The stock is the hand-held body of a sliding bevel. It guides a pivoting, sliding blade and is clamped onto it by a bolt. Datum: pivot axis and blade mid-plane, with x toward the butt.

- Blade: 25 mm wide, 1.4 thick; side play at most 0.25.
- Folded, its 45° end runs from (120.5, 12.5) to (95.5, −12.5) and must stop flush inside the stock.
- Its round tail, radius 12.5 and centred 90 from the pivot, must swing in from the −y edge onto the x axis.
- Bolt: 7.6 shank; clamp up to 1,000 N.
- Pivot plates on both faces: 1.8 thick, 27 wide, x = −9 to 21, round nose of radius 13.5; outer faces at z = ±6.
- Bolt head: 1.8 high on the rear plate, below the stock's rear face.
- Butt guards on both faces: 27 × 15 × 1.8, flush.
- At most 180 long, 20 thick and 80 g.
- 20,000 a year.

The stock must be stiff along its length yet close on the blade, so I make it from one rosewood bar with a slit and a solid butt. The two cheeks bend in by 0.1 mm each and spring back. At about 59 cm³ it weighs some 50 g.

The slit is 1.6 mm wide, for 0.2 mm of play. Its floor slants at 45 degrees where the blade's end arrives, and so stops it flush. A second cut with the 125 mm saw reaches x = 107 on the near edge and lets the tail swing in.

The bar is 27 mm wide, like the plates, and 17 thick. That puts the rear face 2.5 mm above the plate and hides the bolt head. A 15 mm radius cove leads up from the thinned nose. The plate seats run right across, so a router cuts them without inside corners. An 8 mm hole clears the shank.

The plates are bonded in oversize and dressed with the wood before slitting, sanding and lacquering.

The part in CadQuery (millimetres):

```python
"""Stock."""

from math import radians, sqrt, tan
import cadquery as cq

STOCK_L, STOCK_W, STOCK_T = 161, 27, 17
NOSE_X = -9
NOSE_R = STOCK_W / 2
NOSE_T = 12  # over both plates
BUTT_X = NOSE_X + STOCK_L
COVE_R = 15
SLIT_W = 1.6
SLIT_END = 107  # on the near edge
SAW_R, SAW_Y = 62.5, 35  # the slit is sawn from both edges, with the arbor this far from the middle
PIVOT_HOLE = 8  # both cheeks carry the bolt's plain shank
PLATE_T = 1.8
PIVOT_PLATE_L, BUTT_PLATE_L = 30, 15
SHOULDER_X = NOSE_X + PIVOT_PLATE_L
SEAT_Z = NOSE_T / 2 - PLATE_T
BLADE_L, BLADE_W = 230, 25
POINT_ANGLE = 45
POINT_X = BLADE_L - BLADE_W / 2
SLOT_RUN = 97  # between the centres of its ends


def nose_outline(length):
    """The stock's plan from its round nose back, with the pivot at the origin."""
    return (
        cq.Workplane("XY")
        .moveTo(NOSE_X + length, -STOCK_W / 2)
        .lineTo(NOSE_X + NOSE_R, -STOCK_W / 2)
        .threePointArc((NOSE_X, 0), (NOSE_X + NOSE_R, STOCK_W / 2))
        .lineTo(NOSE_X + length, STOCK_W / 2)
        .close()
    )


def floor_x(y):
    """The slit's floor: the slanted end of the blade, pushed home and folded flush, seats on it."""
    return POINT_X - SLOT_RUN + (y - BLADE_W / 2) / tan(radians(POINT_ANGLE))


def run_out():
    """Centre of the saw cut from the near edge, which clears the blade's heel."""
    return SLIT_END - sqrt(SAW_R ** 2 - (SAW_Y - STOCK_W / 2) ** 2), -SAW_Y


# Thinned nose, cove and plate seats, alike on both faces
seats = (
    cq.Workplane("XZ")
    .moveTo(SHOULDER_X, NOSE_T / 2 + COVE_R)
    .circle(COVE_R)
    .extrude(STOCK_W, both=True)
    .moveTo(SHOULDER_X - 2 * PIVOT_PLATE_L, SEAT_Z)
    .rect(2 * PIVOT_PLATE_L, STOCK_T, centered=False)
    .extrude(STOCK_W, both=True)
    .moveTo(BUTT_X - BUTT_PLATE_L, STOCK_T / 2 - PLATE_T)
    .rect(2 * BUTT_PLATE_L, 2 * PLATE_T, centered=False)
    .extrude(STOCK_W, both=True)
)

# Slit
y = STOCK_W  # past both edges
slit = (
    cq.Workplane("XY")
    .polyline([(NOSE_X - 1, -y), (floor_x(-y), -y), (floor_x(y), y), (NOSE_X - 1, y)])
    .close()
    .extrude(SLIT_W / 2, both=True)
    .moveTo(*run_out())
    .circle(SAW_R)
    .extrude(SLIT_W / 2, both=True)
)

result = (
    nose_outline(STOCK_L)
    .extrude(STOCK_T / 2, both=True)
    .cut(seats)
    .cut(seats.mirror("XY"))
    .cut(slit)
    .moveTo(0, 0)
    .circle(PIVOT_HOLE / 2)
    .cutThruAll()
)
```
